- Wheel of the third reduction in a servo. It takes torque from a small pinion and passes it to the pinion it is fixed on.
- Axial datum: top face of the output wheel below, z 0. The ceiling is at z 3.1.
- Driving pinion: 8 teeth, module 0.4, 25°, shift +0.42, 8.7 mm away, toothed from z 0.05 to 2.95. Ratio 4.375:1.
- Its own pinion has a stub spline from z 0.25 to 2.95: 10 teeth, module 0.5, 25°, shift +0.45, turned down to Ø5.42, root Ø4.2. No play is allowed between them.
- A shaft Ø6.5 stands 10.65 mm away and must not be touched.
- 2.5 N·m in a stall, both ways; greased.
- 10,000 a year.

An 8-tooth driver and 4.375:1 call for 35 teeth. At 8.7 mm centres the wheel takes a shift of −0.17 and comes out at 14.64 mm across. That leaves 0.08 mm to the neighbouring shaft.

In a stall the teeth carry 2.5 N·m / 6.34 mm = 390 N. I use the full 2.7 mm of the stub as face width and case-harden 16MnCr5.

A plain round press fit could slip, so the hole is broached to the stub's own tooth form and drives by its flanks, with 0.02 mm of press. Its ribs end at 4.5 mm diameter and clear the pinion's 4.2 mm root, so only tips and flanks touch.

The blank is a flat disc with no hub. It is turned, broached and hobbed, and wheels can be hardened in a stack on a mandrel that shields the holes.

CAD program (FreeCAD, mm):

```python
"""Third wheel. Here z 0 is its underside, which lies at z 0.25 in the brief."""

import math
import FreeCAD as App
import Part
from FreeCAD import Vector


class Gear:
    def __init__(self, module, teeth, shift, topped=0, pressure=20, thinning=0.05):
        self.module = module
        self.teeth = teeth
        self.shift = shift
        self.topped = topped
        self.pressure = pressure
        self.thinning = thinning


THIRD_WHEEL = Gear(0.4, 35, -0.17, 0.03, 25, 0.04)
THIRD_PINION = Gear(0.5, 10, 0.45, 0.1, 25, 0.025)
THIRD_FACE = 2.7
THIRD_STUB_D = 5.4
THIRD_PILOT_D = 4.5
PRESS = 0.02


def polar(radius, angle):
    return Vector(radius * math.cos(angle), radius * math.sin(angle), 0)


def tip_diameter(gear):
    return gear.module * (gear.teeth + 2 + 2 * gear.shift - 2 * gear.topped)


def root_diameter(gear):
    return gear.module * (gear.teeth - 2.5 + 2 * gear.shift)


def half_tooth(gear, radius):
    """Half the angle that an involute tooth takes up at that radius."""
    pressure = math.radians(gear.pressure)
    roll = math.acos(min(1, gear.module * gear.teeth / 2 * math.cos(pressure) / radius))
    at_pitch = (math.pi / 2 + 2 * gear.shift * math.tan(pressure) - gear.thinning) / gear.teeth
    return at_pitch + math.tan(pressure) - pressure - math.tan(roll) + roll


def toothed(gear, outside=None, inside=None, tight=0):
    """A gear's outline with a tooth on +x, between the diameters outside and inside, each tooth thinner by tight."""
    tip, root = (outside or tip_diameter(gear)) / 2, (inside or root_diameter(gear)) / 2
    base = gear.module * gear.teeth / 2 * math.cos(math.radians(gear.pressure))
    start = max(root, base)
    radii = [start + (tip - start) * (k / 4) ** 1.5 for k in range(5)]
    flank = [(r, half_tooth(gear, r) - tight / 2 / r) for r in radii]
    foot = flank[0][1]
    pitch = 2 * math.pi / gear.teeth
    edges = []
    for i in range(gear.teeth):
        turn = i * pitch
        rising, falling = ([polar(r, turn + side * a) for r, a in flank] for side in (-1, 1))
        feet = [polar(root, turn + side * foot) for side in (-1, 1)]
        if start > root:
            edges.append(Part.LineSegment(feet[0], rising[0]).toShape())
        curve = Part.BSplineCurve()
        curve.interpolate(rising)
        edges.append(curve.toShape())
        edges.append(Part.Arc(rising[-1], polar(tip, turn), falling[-1]).toShape())
        curve = Part.BSplineCurve()
        curve.interpolate(falling)
        edges.append(curve.toShape())
        if start > root:
            edges.append(Part.LineSegment(falling[0], feet[1]).toShape())
        next_foot = polar(root, turn + pitch - foot)
        edges.append(Part.Arc(feet[1], polar(root, turn + pitch / 2), next_foot).toShape())
    return Part.Face(Part.Wire(edges))


gear = THIRD_WHEEL
face = THIRD_FACE
stub = THIRD_PINION
stub_d = THIRD_STUB_D
pilot_d = THIRD_PILOT_D
tight = PRESS

piece = toothed(gear).extrude(Vector(0, 0, face))
piece = piece.cut(toothed(stub, stub_d, pilot_d, tight).extrude(Vector(0, 0, face)))

result = piece
Part.show(result)
```
